A steel tie is locked by a dimple 0.7 mm deep and at most 2 mm wide, which this piece presses into the 0.38 mm stainless band through a hole in the buckle. It stands in a blind 3.1 mm bore of a rocking knife: its tip must lie 18 mm from where the bore's full diameter ends in a 118° drill point, the bore's mouth is about 2.6 mm above the tip, and an M3 screw enters from the side 14 mm above the tip. Allow 1.5 kN along its axis, enough to pierce a 2 mm hole in the band, and plan for 3,000 a year plus spares.

The end load should go straight into the knife, not into the side screw. The tail therefore bears on the bottom of the bore, with a chamfer 0.3 mm high and 0.5 mm wide that matches the drill point. The screw only keeps the punch from dropping out. Its groove is 3.4 mm wide, so the M3 screw cannot hold the tail off its seat.

The body is 3 mm in diameter. The tip is 1.8 mm across and 1.6 mm long, with a 0.7 mm nose radius so that it draws the band down and does not pierce it. A cone leads from tip to body.

The tip sees 1,500 / 2.54 = 590 MPa, and the 2.2 mm neck in the groove 395 MPa. O1 tool steel at 58 HRC carries both and resists wear. The punch is turned at both ends, hardened and ground centreless.

CAD program (OpenSCAD, mm):

```openscad
// Punch. Its tail seats in the bottom of the knife's bore

$fn = 96;

CHAMFER = 0.3;
PUNCH_D = 3;
PUNCH_LENGTH = 18;
PUNCH_GROOVE = 14;
GROOVE_D = 2.2;
PUNCH_TIP = 1.6;
PUNCH_TIP_R = 0.9;
PUNCH_NOSE_R = 0.7;
GROOVE_LENGTH = 3.4;

r = PUNCH_D / 2;
neck = [PUNCH_GROOVE - GROOVE_LENGTH / 2, PUNCH_GROOVE + GROOVE_LENGTH / 2];

// the tip runs into a 45 degree cone through a 0.4 fillet
FILLET_R = 0.4;
setback = FILLET_R * tan(22.5);

function arc(centre, radius, from, to, steps) = [
    for (i = [0 : steps])
        let (a = from + (to - from) * i / steps)
            centre + radius * [cos(a), sin(a)]
];

// half section (radius, z), turned about z
rotate_extrude()
    polygon(concat(
        [[0, 0]],
        arc([PUNCH_TIP_R - PUNCH_NOSE_R, PUNCH_NOSE_R], PUNCH_NOSE_R, -90, 0, 24),
        arc([PUNCH_TIP_R + FILLET_R, PUNCH_TIP - setback], FILLET_R, 180, 135, 12),
        [
            [r, PUNCH_TIP + r - PUNCH_TIP_R],
            [r, neck[0]],
            [GROOVE_D / 2, neck[0]],
            [GROOVE_D / 2, neck[1]],
            [r, neck[1]],
            [r, PUNCH_LENGTH],
            [r - 0.5, PUNCH_LENGTH + CHAMFER],
            [0, PUNCH_LENGTH + CHAMFER]
        ]
    ));
```
